Design the axle that joins a rover's wheel to its gearmotor. All positions run outward from the inner face of the inboard bearing. A 6804 bearing sits at 0 to 7 mm and a 6003 at 65 to 75, in a housing bored to 32 mm between them; a lip seal runs on a 17 mm diameter at 79 to 84. The inner wheel hub has a 14 mm bore with a 5 mm key at 87 to 109, and must be held both ways; the outer hub grips a 10 mm diameter at 157 to 182. From the other side, the gearhead's 12 mm shaft with its 4 mm key reaches to 12 mm, and its flange ends at -7. The peak torque is 15 N m, and a kerb drop puts 700 N on the wheel's middle, at 97 mm. Dust is usual and damp is possible, and eight are needed a year.

The axle carries a seal lip and two keys in a dusty and sometimes damp place. 303 stainless turns well, doesn't rust and resists the lip better than aluminium would.

The diameters fall outward, 20, 17, 14 and 10 mm, so the outer bearing, inner hub and outer hub go on from the wheel's end. The step at 87 mm and a 14 mm circlip hold the inner hub both ways. The outer hub takes half the kerb load and bends the circlip's groove, 13.4 mm across, with 350 N × 49 mm, or 73 MPa.

The inner end is bored to 12 mm for the gearhead's shaft, which saves a coupling. Its keyway is slotted, and the tool needs somewhere to run out, so there is a 16.4 mm relief inside the bore. A 23 mm collar lies over it and keeps 3.3 mm of wall; it is also the shoulder for the inboard bearing. At 15 N m the 4 mm key bears with 2,500 N on 12 × 1.5 mm, or 139 MPa.

The model, in FreeCAD:

```python
"""Axle. Its hollow end takes the gearhead's keyed shaft.

z runs outward from the rover's middle plane; the inner face of the inboard bearing is at z = 141."""

import FreeCAD as App
import Part
from FreeCAD import Vector

LEAD_IN = 0.4
SLIP = 0.04  # half of it comes off the diameter of a shaft that slides into its bore
SEAT = 0.008  # added to a shaft under a bearing's inner ring (k5)
KEYWAY = {12: (4, 7.8, 2.5), 14: (5, 9.3, 3), 15: (5, 9.8, 3)}  # DIN 6885 by shaft: width, reach in the hub, depth in the shaft
B6003 = (17, 35, 10)
B6804 = (20, 32, 7)
TREAD_W = 60
DISC_T = 3
DISC_IN = 175
TREAD_IN = DISC_IN + DISC_T
TREAD_OUT = TREAD_IN + 2 * TREAD_W
HUB_H = 22
AXLE_TIP_D, AXLE_CENTRE = 10, (3.1, 2.7)
AXLE_IN = 135
AXLE_BEARINGS = (141, 206)
AXLE_COLLAR_D = 23
AXLE_COLLAR_L = 15
AXLE_WAIST_D = 19
AXLE_SHOULDER, AXLE_SHANK_D, HUB_KEY_L = 228, 14, 18  # the key hub sits between the shoulder and a circlip
AXLE_BORE_L, AXLE_BORE_DRILL, AXLE_RELIEF = 24, 11, (16.4, 18, 21)  # takes the gearhead's shaft; the slotted keyway runs out in a relief
SHAFT_CLIP = (13.4, 1)
CLIP_PLAY = 0.1
GEAR_SHAFT_D = 12
X = Vector(1, 0, 0)
Z = Vector(0, 0, 1)


def turned(*points, edge=LEAD_IN):
    """Revolves a section (diameter, z), given counter-clockwise, with a lead-in on its outer corners."""
    spots, section = [Vector(d / 2, 0, z) for d, z in points], []
    for k, here in enumerate(spots):
        back, on = spots[k - 1] - here, spots[(k + 1) % len(spots)] - here
        if edge and here.x and back.cross(on).y > 0 and abs(on.dot(back)) < 1e-6 and min(back.Length, on.Length) > 2.2 * edge:
            section += [here + back.normalize() * edge, here + on.normalize() * edge]
        else:
            section.append(here)
    return Part.Face(Part.makePolygon(section + section[:1])).revolve(Vector(0, 0, 0), Z, 360)


def keyway(shaft, start, end):
    width, reach, _ = KEYWAY[shaft]
    return Part.makeBox(reach, width, end - start, Vector(0, -width / 2, start))


SHAFT_CLIP_Z = AXLE_SHOULDER + HUB_H
HUB_KEY_Z = AXLE_SHOULDER + HUB_H / 2


def key_seat(shaft, middle, length):
    """A round-ended pocket for a key, open outward along x."""
    width, _, depth = KEYWAY[shaft]
    x, r = shaft / 2 - depth, width / 2
    low, high = middle - length / 2 + r, middle + length / 2 - r
    a, b, c, d = Vector(x, -r, low), Vector(x, -r, high), Vector(x, r, high), Vector(x, r, low)
    slot = Part.Wire([
        Part.LineSegment(a, b).toShape(),
        Part.Arc(b, Vector(x, 0, high + r), c).toShape(),
        Part.LineSegment(c, d).toShape(),
        Part.Arc(d, Vector(x, 0, low - r), a).toShape(),
    ])
    return Part.Face(slot).extrude(X * shaft)


def groove(rim, clip, start):
    """Four corners of a section, round a circlip's groove."""
    d, thickness = clip
    return [(rim, start), (d, start), (d, start + thickness + CLIP_PLAY), (rim, start + thickness + CLIP_PLAY)]


inner, outer, shank, tip = B6804[0] + SEAT, B6003[0] + SEAT, AXLE_SHANK_D - SLIP / 2, AXLE_TIP_D - SLIP / 2
collar, step, end, floor = AXLE_BEARINGS[0] + B6804[2], TREAD_OUT - 1, TREAD_OUT + DISC_T + HUB_H, AXLE_IN + AXLE_BORE_L
relief, near, far = AXLE_RELIEF[0], AXLE_IN + AXLE_RELIEF[1], AXLE_IN + AXLE_RELIEF[2]
bore = [(0, floor + 0.5 + 0.3 * AXLE_BORE_DRILL), (AXLE_BORE_DRILL, floor + 0.5), (AXLE_BORE_DRILL, floor), (GEAR_SHAFT_D, floor),
        (GEAR_SHAFT_D, far), (relief, far), (relief, near), (GEAR_SHAFT_D, near), (GEAR_SHAFT_D, AXLE_IN)]
axle = turned(*bore, (inner, AXLE_IN), (inner, collar), (AXLE_COLLAR_D, collar), (AXLE_COLLAR_D, collar + AXLE_COLLAR_L), (AXLE_WAIST_D, collar + AXLE_COLLAR_L),
              (AXLE_WAIST_D, AXLE_BEARINGS[1]), (outer, AXLE_BEARINGS[1]), (outer, AXLE_SHOULDER), (shank, AXLE_SHOULDER), *groove(shank, SHAFT_CLIP, SHAFT_CLIP_Z),
              (shank, step), (tip, step), (tip, end), (AXLE_CENTRE[0], end), (0, end - AXLE_CENTRE[1]))
axle = axle.cut(keyway(GEAR_SHAFT_D, AXLE_IN, (near + far) / 2))
axle = axle.cut(key_seat(AXLE_SHANK_D, HUB_KEY_Z, HUB_KEY_L))

result = axle
Part.show(result)
```
